Design the handle for a round steriliser basket. Each basket has two, opposite each other, and a person lifts it by both, straight up out of a deep chamber.

The basket's wall is 183.5 mm in radius inside. Outside it only 15 mm is free to the chamber. Upright slots, 7 mm wide, are cut in the wall every 7.5°, the first ones 3.75° to either side of the handle's middle. They begin 36 mm below the rim. A second basket stacks on top, and its foot reaches 20 mm down inside the rim. Keep the middle 225 mm between the two handles free for bottles, which stand taller than the basket.

A full basket weighs 133 N, so each handle carries 67 N. It goes through steam at up to 140 °C several times a day. The yearly need is 1,200.

With 15 mm outside the wall there is no room for fingers, so the handle points inward. It is bent from one length of 5 mm 304 wire, with all bends at 8 mm radius, and tumbled.

The grip is 100 mm wide and stands 35 mm in from the feet. That leaves 95 mm between the legs for a hand and at least 35 mm behind the grip. The two grips are 273 mm apart, clear of the bottles.

The feet reach 35 mm below the grip's centreline. The bend takes the first 8 mm, so 27 mm of each foot lies against the wall for welding. At 100 mm apart they lie 16° from the middle, on the solid web between the slots at 11.25° and 18.75°.

The grip's centreline is to sit 26 mm below the rim. Its top is then 23.5 mm down, 3.5 mm under the foot of the stacked basket.

Each leg carries 33 N at 35 mm: 33 × 35 / (π × 5³ / 32) = 94 MPa, under half of the wire's yield strength.

CAD program (CadQuery, mm):

```python
"""Basket handle.

The origin lies midway between the feet, level with the grip's centreline,
26 mm below the basket's rim. z is up, and -x points to the basket's middle.
"""

import cadquery as cq

HANDLE_W = 100
HANDLE_D = 5
HANDLE_REACH = 35
HANDLE_BEND = 8

corners = [
    (0, -HANDLE_W / 2, -HANDLE_REACH),
    (0, -HANDLE_W / 2, 0),
    (-HANDLE_REACH, -HANDLE_W / 2, 0),
    (-HANDLE_REACH, HANDLE_W / 2, 0),
    (0, HANDLE_W / 2, 0),
    (0, HANDLE_W / 2, -HANDLE_REACH),
]
path = cq.Wire.makePolygon([cq.Vector(*p) for p in corners]).fillet(HANDLE_BEND)

result = cq.Workplane("XY", origin=corners[0]).circle(HANDLE_D / 2).sweep(path)
```
